In a telescopic boom, a plastic slide pad 10 mm thick lies loose on top of an inner steel section, near its tail. Something must keep the pad from being dragged along when the section moves. The pad has two through holes of 25.4 mm, 75 mm apart, and may wear down by 3 mm. The outer section presses on it with up to 27 kN; take friction as 0.2. Two such pads are used in each boom, so 240 of these locators are needed a year.

The drag is 27 kN x 0.2 = 5.4 kN, or 2.7 kN for each of the pad's two holes. A steel disc in each hole takes it, cut by laser from 6 mm S355 and welded to the section. A screw would need a thread in the thin boom wall and a head sunk in the pad.

The disc is 25 mm across, so the pad drops over it with 0.4 mm of play. At 6 mm high it bears on the plastic with 2,700 / (25 x 6) = 18 MPa. It also stays 4 mm under the sliding face of a new pad, so after 3 mm of wear steel still doesn't touch steel.

A 3 mm fillet round the rim would stand 2.8 mm too far out for the pad's hole, which leaves only 0.2 mm all round, and the pad wouldn't lie flat. So the disc has a 14 mm hole through its middle, and is welded to the section inside that hole only. A 3 mm fillet there, with a throat of 2.1 mm, bears the drag with 2,700 / (3.14 x 14 x 2.1) = 29 MPa, and stays under the disc's top.

CAD program (build123d, mm):

```python
"""Pad peg."""

from build123d import *

PEG_D = 25
WELD_HOLE = 14  # the peg is welded to the section inside it, and not round its rim
UP = (0, 0, 1)
AHEAD = (1, 0, 0)
LEFT = (0, 1, 0)
RIGHT = (0, -1, 0)
AXES = {"x": Vector(AHEAD), "y": Vector(LEFT), "z": Vector(UP)}


def spot(axis, at, u, v):
    return Vector({"x": (at, u, v), "y": (u, at, v), "z": (u, v, at)}[axis])


def across(axis, at):
    return Plane(spot(axis, at, 0, 0), LEFT if axis == "x" else AHEAD, RIGHT if axis == "y" else AXES[axis])


def rod(axis, a, b, d, *centres, mode=Mode.ADD):
    """Circles, extruded along the axis from a to b."""
    with BuildSketch(across(axis, a)) as sketch:
        with Locations(*(centres or [(0, 0)])):
            Circle(d / 2)
    extrude(sketch.sketch, amount=abs(b - a), dir=AXES[axis] * (b - a), mode=mode)


with BuildPart() as part:
    rod("z", 0, 6, PEG_D)
    rod("z", 0, 6, WELD_HOLE, mode=Mode.SUBTRACT)

result = part.part
```
